Design the core of a drone's left control flap, to which two 0.3 mm skins will be bonded. It is 345 mm long across the craft and swings ±35° on a 3 mm carbon rod, 332 mm long, which must draw out from the inner end. There it starts 6.5 mm in, behind an M4 set screw in a heat-set insert 5 mm long, made for a 5 mm hole. Measured along the hinge from that end, three wing lugs, each 5.5 mm wide on a 5 mm thick arm, start at 22, 172 and 325 mm. Each lug holds a flanged bush; three more, 4.5 mm outside and 5 mm long with 7.5 x 0.75 mm flanges, belong in this part. The wing's lips ahead of it are 24.4 mm apart at the inner end and 13.6 at the outer. The trailing edge lies 127 mm behind the hinge at the inner end, 87 halfway and 95 at the outer end. A 2 mm thick lever enters from the back at 137 mm, 4 to 13 mm behind the hinge, and brings up to 0.59 N·m. Frost reaches -20 °C. Yearly need: 60.

All the torque enters at one lever and has to spread over 345 mm, so the front of the flap is a closed tube. Its round nose tapers from 12 to 6.5 mm radius to fit between the wing's lips, and a flat wall closes it 15 mm further aft. At the lever the middle of the tube's wall encloses about 395 mm², so 0.59 N·m gives 590 / (2 x 395 x 0.8) = 0.9 MPa in a 0.8 mm wall. The notches for the lugs take about half of that area, but some 2 MPa is still little.

PA12 from powder lets tube, bush seats, lever slot and ribs be one piece. The eleven ribs stand about 34 mm apart and are 0.8 mm thick; all but the end ones have windows. A 4 mm ledge and a 4 mm strip at the trailing edge take the skins' glue.

Only the middle lug locates the flap endways, with 0.2 mm of play on each side; the outer two have 0.8 mm. The rod's bore ends 2.5 mm beyond the rod, because the nylon shrinks about 1.3 mm on it in frost.

CAD program (CadQuery, mm):

```python
"""Left elevon spar, the core of the control flap. It is drawn for the right side (+x) and mirrored.

The origin lies in the craft's middle plane, y points to the back and z to the nose; the flap's inner end is at x = -82.5, where the hinge lies at y = 0, z = 244.5.
"""

import math
import cadquery as cq

RIDGE = (0, 627, 16, 92, 22)  # this and the next four are wing sections: x, z of the leading edge, z of the trailing edge, thickness, camber
ROOT = (80.5, 492, 117, 37, 4.5)
KINK = (254, 507, 131.5, 34, 4.5)
CRANK = (430, 368, 97, 22, 2)
TIP = (500, 178, 16, 10, 0)
BELLY, BACK = -1, 1
BOND = 0.1  # glue line
FIT = 0.2  # play round printed and cut pieces
COLD_ROOM = 2.5  # beyond the carbon rod in its blind bore: the nylon round it shrinks 1.3 at -20 C, and the lengths scatter by 0.5
DRAIN_D = 3
HINGE_ROOT = (82.5, 0, 244.5)
HINGE_SWEEP = 8.5
ELEVON_X = (82.5, 427.5)
ELEVON_NOSE = (12, 6.5)  # radius at both ends
ELEVON_WALL, ELEVON_SPAR, ELEVON_DRAIN = 0.8, 15, 9.5  # the spar's wall; its aft face and its powder holes, behind the hinge
ELEVON_SLOPE, ELEVON_LAND = 4.3, 1.6  # of its flat belly, and its trailing edge
ELEVON_SKIN = 0.3
ELEVON_LEDGE, ELEVON_STRIP, ELEVON_BAYS = 4, 4, 5  # glue faces at the spar and the trailing edge; bays on each side of the kink
ELEVON_VENT = (30, -0.7)  # aft of the hinge, and toward the back
ELEVON_RIM, ELEVON_WINDOW = 2, (21, 0.55)  # round the ribs' windows; where these start behind the nose, and their share of the rest
ELEVON_TRAVEL = 35
LUGS = (22, 172, 325)  # along the hinge
LUG_PLAY = (0.8, FIT, 0.8)  # along the hinge: only the middle lug locates the elevon
LUG_ARM = 5
LUG_T = 5.5
ROD_BOSS = 6.5
BUSH_D = 4.5
BUSH_L = 5
BUSH_FLANGE = 7.5
BUSH_T = 0.75
HINGE_ROD = (6.5, 332)
HINGE_D = 3
POWDER_HOLE = 5
LINK_AT = 137
LEVER = 19
LEVER_T = 2
HORN_TAB = (4, 13, -4)  # from, to and depth
FRAME_T = 1.2
INSERT_BOSS = 8
SIDES = (-1, 1)
SWEEP = math.radians(HINGE_SWEEP)
HINGE = cq.Plane(HINGE_ROOT, xDir=(math.cos(SWEEP), 0, -math.sin(SWEEP)), normal=(0, 1, 0))  # x outward, y aft, z to the back
SPAR_BUSHES = [along - BUSH_T - play for along, play in zip(LUGS, LUG_PLAY)]  # their flanges' seats, along the hinge
FAR = 700  # beyond every piece
ANY = (-FAR, FAR)


def about(middle, size):
    return middle - size / 2, middle + size / 2


def block(x, y, z):
    """A box between two x, two y and two z."""
    middle = tuple(sum(v) / 2 for v in (x, y, z))
    return cq.Workplane("XY", origin=middle).box(*(abs(b - a) for a, b in (x, y, z)))


def pin(d, x, y=0, z=0):
    """A cylinder along x, which is given as from and to."""
    return cq.Workplane("YZ", origin=(x[0], y, z)).circle(d / 2).extrude(x[1] - x[0])


def placed(part, plane):
    """A piece drawn in a plane's coordinates, brought to its place."""
    return cq.Workplane(obj=part.val().moved(cq.Location(plane)))


def station(x):
    rows = (RIDGE, ROOT, KINK, CRANK, TIP)
    a, b = next((a, b) for a, b in zip(rows, rows[1:]) if abs(x) <= b[0])
    return (x, *(p + (q - p) * (abs(x) - a[0]) / (b[0] - a[0]) for p, q in zip(a[1:], b[1:])))


def elevon_flats(x, wall=0.0):
    """The crest of the round nose, and both ends of the belly's flat and of the back's."""
    r = ELEVON_NOSE[0] + (ELEVON_NOSE[1] - ELEVON_NOSE[0]) * (x - ELEVON_X[0]) / (ELEVON_X[1] - ELEVON_X[0])
    hinge = cq.Vector(x, 0, HINGE_ROOT[2] - (x - HINGE_ROOT[0]) * math.tan(SWEEP))
    chord, slope = hinge.z - station(x)[2], math.radians(ELEVON_SLOPE)
    edge = (chord * math.sin(slope) - r) / math.cos(slope)
    flats = []
    for side, y in ((BELLY, edge), (BACK, edge + ELEVON_LAND)):
        wedge = math.asin(r / math.hypot(chord, y)) - side * math.atan2(y, chord)
        out = cq.Vector(0, side * math.cos(wedge), -math.sin(wedge))
        flats.append((hinge + out * (r - wall), hinge + cq.Vector(0, y, -chord) - out * wall))
    return hinge + cq.Vector(0, 0, r - wall), *flats


def elevon_plane():
    """The elevon's flat belly: x runs outward where the round nose ends, y aft, z to the back."""
    (a, tail), (b, _) = (elevon_flats(x)[1] for x in ELEVON_X)
    return cq.Plane(a, xDir=b - a, normal=(b - a).cross(tail - a))


def elevon_rows(side, depth=0.0, aft=0.0):
    """The lines of the belly or the back at root, kink and outer end, so far under the surface and from so far aft to the trailing edge."""
    plane = elevon_plane()
    flats = [[plane.toLocalCoords(p) for p in elevon_flats(x, depth)[1 if side == BELLY else 2]] for x in (ELEVON_X[0], KINK[0], ELEVON_X[1])]
    return [(a + (b - a) * ((aft - a.y) / (b.y - a.y)) if aft else a, b) for a, b in flats]


def between(one, other, share=1.0):
    """The body between two sets of such lines, over a share of their length."""
    sections = [cq.Wire.makePolygon([a, a + (p - a) * share, b + (q - b) * share, b], close=True) for (a, p), (b, q) in zip(one, other)]
    return cq.Workplane(obj=cq.Solid.makeLoft(sections, True))


def elevon_ribs():
    """Ribs, a ledge on the spar and a strip along the trailing edge, to which both skins are bonded"""
    under, plane = ELEVON_SKIN + BOND, elevon_plane()
    ends = (ELEVON_X[0] + ELEVON_WALL / 2, ELEVON_X[1] - ELEVON_WALL / 2)

    (a, p), (_, kink), (b, q) = elevon_rows(BELLY, aft=ELEVON_SPAR + BOND)
    bays = (
        cq.Workplane("XY")
        .polyline([(v.x, v.y - ELEVON_STRIP) for v in (a, b, q, kink, p)])
        .close()
        .extrude(ELEVON_SPAR * 2, both=True)
        .cut(block(ANY, (-FAR, ELEVON_SPAR + ELEVON_LEDGE), ANY))
        .union(between(*(elevon_rows(side, under + ELEVON_WALL) for side in SIDES), 0.3))
    )
    bays = placed(bays, plane)
    for x in sorted({KINK[0] + (end - KINK[0]) * k / ELEVON_BAYS for end in ends for k in range(ELEVON_BAYS)}):
        bays = bays.cut(block(about(x, ELEVON_WALL), ANY, ANY))
    for x in ends:
        bays = bays.cut(block((x + math.copysign(ELEVON_WALL / 2, KINK[0] - x), 2 * x - KINK[0]), ANY, ANY))

    # in all ribs but the two at the ends
    windows = between(*(elevon_rows(side, under + ELEVON_RIM, ELEVON_WINDOW[0]) for side in SIDES), ELEVON_WINDOW[1])
    windows = placed(windows, plane).intersect(block((ends[0] + ELEVON_LEDGE, ends[1] - ELEVON_LEDGE), ANY, ANY))

    ribs = between(*(elevon_rows(side, under) for side in SIDES)).cut(block(ANY, (-FAR, ELEVON_SPAR), ANY))
    vent = pin(DRAIN_D, (LUGS[-1], FAR), *ELEVON_VENT)
    return placed(ribs, plane).cut(bays).cut(windows).cut(placed(vent, HINGE))


def spar_body(wall=0.0):
    def section(x):
        crest, *flats = elevon_flats(x, wall)
        (a, p), (b, q) = ((start, start + (end - start).normalized() * (1.5 * ELEVON_SPAR)) for start, end in flats)
        return cq.Wire.assembleEdges(
            [cq.Edge.makeThreePointArc(b, crest, a), cq.Edge.makeLine(a, p), cq.Edge.makeLine(p, q), cq.Edge.makeLine(q, b)]
        )

    body = cq.Solid.makeLoft([section(x) for x in (ELEVON_X[0] + wall, KINK[0], ELEVON_X[1] - wall)], True)
    return cq.Workplane(obj=body).cut(placed(block(ANY, (ELEVON_SPAR - wall, FAR), ANY), elevon_plane()))


def lug_notch(along, grow):
    """The room in the elevon's nose through which a lug swings"""
    play = LUG_PLAY[LUGS.index(along)]
    sketch = cq.Sketch().circle(BUSH_FLANGE / 2 + 2 * FIT + grow)
    for turn in (-ELEVON_TRAVEL - 2, 0, ELEVON_TRAVEL + 2):
        arm = cq.Location(cq.Vector(0, 0, 0), cq.Vector(0, 0, 1), turn) * cq.Location(cq.Vector(-10, 0, 0))
        sketch = sketch.push([arm]).rect(20, (LUG_ARM if turn else BUSH_FLANGE) + 4 * FIT + 2 * grow).reset()
    sketch = sketch.polygon([(0, 0), (-16, 11), (-16, -11), (0, 0)]).clean()
    return (
        cq.Workplane("YZ", origin=(along - BUSH_T - play - grow, 0, 0))
        .placeSketch(sketch)
        .extrude(LUG_T + 2 * (BUSH_T + play + grow))
    )


def make_right_elevon_spar():
    """The elevon's round nose: a closed tube that takes the twist, with the hard points of hinge and horn, and the ribs behind it."""
    rod_end = sum(HINGE_ROD) + COLD_ROOM

    # along the hinge
    hard_points = block(about(LINK_AT, LEVER_T + 3), (HORN_TAB[0] - FRAME_T, 2 * ELEVON_SPAR), ANY)
    for along in LUGS:
        hard_points = hard_points.union(lug_notch(along, FRAME_T)).union(pin(ROD_BOSS, about(along + LUG_T / 2, LUG_T + 2 * ROD_BOSS)))
    hard_points = hard_points.union(pin(INSERT_BOSS + 1, (-2, HINGE_ROD[0] + 3))).union(pin(ROD_BOSS, (LUGS[-1], rod_end + 1.5)))

    bores = pin(HINGE_D + 2 * FIT, (0, rod_end)).union(pin(5, (-2, HINGE_ROD[0])))
    for along, seat in zip(LUGS, SPAR_BUSHES):
        bores = bores.union(lug_notch(along, 0))
        bores = bores.union(pin(BUSH_D + BOND, (seat - BUSH_L + BUSH_T - FIT, seat)))  # the bushes are bonded with the rod through all three
    bores = bores.union(
        block(about(LINK_AT, LEVER_T + 2 * BOND), (HORN_TAB[0] - BOND, HORN_TAB[1] + BOND), (HORN_TAB[2], LEVER))
    )

    room = spar_body(ELEVON_WALL).cut(placed(hard_points, HINGE))
    spar = spar_body().cut(room).union(elevon_ribs()).cut(placed(bores, HINGE))
    for x in ELEVON_X:
        z = HINGE_ROOT[2] - (x - HINGE_ROOT[0]) * math.tan(SWEEP) - ELEVON_DRAIN
        spar = spar.cut(pin(POWDER_HOLE + 1, about(x, 4), 0, z))
    return spar


result = make_right_elevon_spar().mirror("YZ")
```
